Needed 1,000 times a year: the piece that closes the underside of a robot's cast base and carries a small circuit board inside it. With the origin on the shoulder axis, it lies in a recess 5 mm deep in the foot, whose edge is a half circle of 62.5 mm radius in front and runs straight back to x = −150 with 10 mm corners; the opening within has a radius of 53 mm and ends at x = −140, and M4 holes are tapped in the ledge at x = −112 and −6, y = ±57.5. The board's four spacers have 4.2 mm press-in shanks at x = −68 and −16, y = ±34, and nothing, screw heads included, may touch the table under the foot.

The plate carries only a light board, and the recess sets how thick it may be. M4 button heads are 2.2 mm high; 1.9 mm sheet leaves 5 − 1.9 − 2.2 = 0.9 mm between them and the table.

It is steel DC01, laser cut and zinc plated. Steel holds the pressed-in spacers firmly, and a flat blank needs no other forming.

The outline follows the recess 0.5 mm inside its edge, with a 62 mm front radius, a rear edge at x = −149.5 and 10 mm corners. It still laps the opening by 9 mm or more on the ledge. Four 4.5 mm holes take the M4 screws with 0.5 mm of play, and four 4.2 mm holes take the spacers' shanks.

CAD program (build123d, mm):

```python
"""Bottom plate."""

from build123d import *

CLEAR = {2: 2.4, 3: 3.4, 4: 4.5, 5: 5.5, 6: 6.6, 8: 9}  # clearance holes
SHEET = 1.9
STANDOFF_HOLE = 4.2
SOLE_R = 62.5
SOLE_REAR = -150
SOLE_CORNER = 10
SOLE_SCREWS = [(x, y) for x in (-112, -6) for y in (-57.5, 57.5)]
BOARD_X = -42
BOARD_HOLES = [(u, v) for u in (-26, 26) for v in (-34, 34)]


def keyhole(radius, rear, corner=0):
    """The base's plan: round about the shoulder axis, square at the rear."""
    with BuildSketch() as plan:
        with BuildLine():
            Polyline((0, radius), (rear, radius), (rear, -radius), (0, -radius))
            ThreePointArc((0, -radius), (radius, 0), (0, radius))
        make_face()
        if corner:
            fillet(plan.vertices().group_by(Axis.X)[0], corner)
    return plan.sketch


def bottom_plate_flat():
    with BuildSketch() as flat:
        add(keyhole(SOLE_R - 0.5, SOLE_REAR + 0.5, SOLE_CORNER))
        with Locations(*SOLE_SCREWS):
            Circle(CLEAR[4] / 2, mode=Mode.SUBTRACT)
        with Locations(*[(BOARD_X + u, v) for u, v in BOARD_HOLES]):
            Circle(STANDOFF_HOLE / 2, mode=Mode.SUBTRACT)
    return flat.sketch


with BuildPart() as plate:
    extrude(bottom_plate_flat(), amount=SHEET)

result = plate.part
```
